Housing for the first stage of an oil-sealed vane pump. Positions are (across, up) in mm from the shaft axis; lengths run from the rear face.

- A steel rotor, 49.94 mm in diameter and 69.95 mm long, turns at 1,400 rpm and nearly touches the housing at the top. Its two vanes travel 10 mm.
- Flat plates close both ends. M6 studs pass at (±39, −5), (0, 34) and (0, −44). M5 screws enter the front at (36.6, −18.3) and (−36.6, 8.3), the rear at (36.6, 8.3) and (−36.6, −18.3).
- A 31.9 mm inlet tube with an O-ring for a 32 mm bore comes from above at 22 across, 48.5 along. A plate under it rests 35 up.
- Gas leaves through a 12 mm hole in the rear plate at (−17, 21).
- Surplus gas lifts a reed: two 13 mm pads at −14 across, M4 screws at −38, both at 16 mm pitch. Oil must cover it; it comes from the second stage through a 5.5 mm hole in the rear plate at (−28, 35.5).
- A baffle lies 48 up.
- Oil reaches 80 °C.
- 3,000 a year.

A 10 mm vane travel and contact at the top give a 60 mm bore, centred 5 mm below the shaft. The length is 70 mm, which leaves the rotor 0.05 mm of end clearance. Aluminium would add about 0.046 mm to that over a 60 K rise, so I use cast iron, which grows nearly as the steel does.

The body is sand-cast with 1° of draft from its middle, stress-relieved, ground on both faces and honed. The bore runs right through, so the hone can pass. At the sides and below, the wall is about 16 mm, enough for the 6.6 mm stud holes to run inside it.

The reed sits on a flat deck 32 mm above the shaft. A rim at 39 mm holds 7 mm of oil over it. The two ports are 8 mm, so each pad overlaps by 2.5 mm.

The inlet socket is 32 mm wide and 13 mm deep, with a chamfered mouth for the O-ring. A 20 mm hole leads on into the bore. A 12 mm pocket, 15 mm deep, opens the bore to the rear plate's passage.

The part in build123d (millimetres):

```python
"""First stator."""

from collections import namedtuple
from math import cos, radians, sin, tan
from build123d import *

PAPER = 0.5
CLEAR = {3: 3.4, 4: 4.5, 5: 5.5, 6: 6.6}
COARSE = {2.5: 0.45, 3: 0.5, 4: 0.7, 5: 0.8, 6: 1}
BORE_D = 60
ROTOR_D = 50
ECC = (BORE_D - ROTOR_D) / 2
SETTING_ANGLE = 20
LEAD_IN, LEAD_ANGLE = 0.7, 30  # at the mouth of the inlet socket, for the O-ring
FRONT_T = 18
FIRST_L = 70
FRONT_X = -PAPER - FRONT_T
FIRST_X = FRONT_X - FIRST_L
STACK_R, STACK_TOP, SAND_DRAFT = 46, 48, 1
DECK, DECK_EDGE, WEIR_U, WEIR_V = 32, -6, -43, 39  # the valve well: the oil that the second stage throws out keeps it full to the weir
STUD_R = 39
STUDS = [(STUD_R, -ECC), (0, STUD_R - ECC), (-STUD_R, -ECC), (0, -STUD_R - ECC)]
LINK_U, LINK_V, LINK_D, LINK_DEPTH = 17, 21, 12, 15  # passage between the stages
PORT_U, PORT_D, PORT_PITCH, REED_U = -14, 8, 16, -38
INLET_X = -40
INLET_Y = 22
SOCKET_D, SOCKET_L, INTAKE_D, INTAKE_V = 32, 13, 20, 4
UP = (0, 0, 1)
DOWN = (0, 0, -1)
FROM_TOP = (0, -1, 0)
Holes = namedtuple("Holes", "name places along d depth kind pitch", defaults=("drill", None))


def level(points, z):
    return [(u, v, z) for u, v in points]


def polar(r, angle):
    return r * cos(radians(angle)), r * sin(radians(angle))


def pilot(h):
    """Diameter and depth of the drilled hole under a thread or a reamed seat."""
    if h.kind == "tap":
        pitch = h.pitch or COARSE[h.d]
        return h.d - pitch, h.depth + 3 * pitch
    return (round(h.d - 0.2, 1), h.depth + 1) if h.kind == "ream" else (h.d, h.depth)


def setting_places(joint):
    """The two setting screws of a joint, counted from the front; those of the next joint lean the other way."""
    return [(u, v - ECC) for u, v in (polar(r, SETTING_ANGLE * (-1) ** joint) for r in (STUD_R, -STUD_R))]


def setting_threads(joint, z, along):
    return Holes("setting screw threads", level(setting_places(joint), z), along, 5, 10, "tap")


def stud_holes(t):
    """Drilled from both faces, to meet in the middle."""
    return [Holes("stud holes", level(STUDS, z), way, CLEAR[6], t / 2 + 1) for z, way in ((0, UP), (t, DOWN))]


def valve_holes(t):
    pair = [(t - PORT_PITCH) / 2, (t + PORT_PITCH) / 2]
    return [Holes("exhaust ports", [(PORT_U, DECK, z) for z in pair], FROM_TOP, PORT_D, 15),
            Holes("reed screws", [(REED_U, DECK, z) for z in pair], FROM_TOP, 4, 10, "tap")]


FIRST_STATOR_HOLES = [*stud_holes(FIRST_L), *valve_holes(FIRST_L), setting_threads(1, FIRST_L, DOWN), setting_threads(2, 0, UP)]


def rod(d, z0, z1, at=((0, 0),), mode=Mode.ADD):
    with Locations(*level(at, (z0 + z1) / 2)):
        Cylinder(d / 2, abs(z1 - z0), mode=mode)


def bore(d, z0, z1, at=((0, 0),)):
    rod(d, z0, z1, at, Mode.SUBTRACT)


def drill(holes):
    for h in holes:
        d, depth = pilot(h)
        point = 0 if h.kind == "flat" else d / 2 * tan(radians(20))
        with BuildPart() as tool:
            spin([(0, 0), (d / 2, 0), (d / 2, depth), (0, depth + point)])
            rod(h.d, 0, h.depth)
        with Locations(*[Plane(place, z_dir=h.along) for place in h.places]):
            add(tool.part, mode=Mode.SUBTRACT)


def spin(points, mode=Mode.ADD):
    with BuildSketch(Plane.XZ) as half:
        Polygon(*points, align=None)
    revolve(half.sketch, Axis.Z, mode=mode)


def lead_in(mouth, along, d):
    with Locations(Plane(mouth, z_dir=along)):
        Cone(d / 2 + LEAD_IN, d / 2 - LEAD_IN, 2 * LEAD_IN / tan(radians(LEAD_ANGLE)), align=(Align.CENTER, Align.CENTER, Align.MIN), mode=Mode.SUBTRACT)


def plate_blank(t, stock=0):
    """A stator or plate, drafted both ways from its middle; stock lies on both faces and the top."""
    with BuildPart() as p:
        with BuildSketch(Plane.XY.offset(t / 2)), Locations((0, -ECC)):
            Circle(STACK_R)
            Rectangle(2 * STACK_R, ECC + STACK_TOP + (stock or 1), align=(Align.CENTER, Align.MIN))
        extrude(amount=t / 2 + stock, taper=SAND_DRAFT)
        mirror(about=Plane.XY.offset(t / 2))
        if not stock:
            split(bisect_by=Plane.XZ.offset(-STACK_TOP))
    return p.part


def stator(t, holes):
    with BuildPart() as p:
        add(plate_blank(t))
        bore(BORE_D, 0, t, [(0, -ECC)])
        for floor, width in ((WEIR_V, STACK_R), (DECK, DECK_EDGE - WEIR_U)):
            with Locations((DECK_EDGE, floor, 0)):
                Box(width, STACK_TOP, t, align=(Align.MAX, Align.MIN, Align.MIN), mode=Mode.SUBTRACT)
        drill(holes)
    return p.part


mouth = [(INLET_Y, STACK_TOP, INLET_X - FIRST_X)]
with BuildPart() as p:
    add(stator(FIRST_L, FIRST_STATOR_HOLES))
    bore(LINK_D, 0, LINK_DEPTH, [(-LINK_U, LINK_V)])
    drill([Holes("inlet socket", mouth, FROM_TOP, SOCKET_D, SOCKET_L, "flat"), Holes("intake", mouth, FROM_TOP, INTAKE_D, STACK_TOP - INTAKE_V, "flat")])
    lead_in(*mouth, FROM_TOP, SOCKET_D)

result = p.part
```
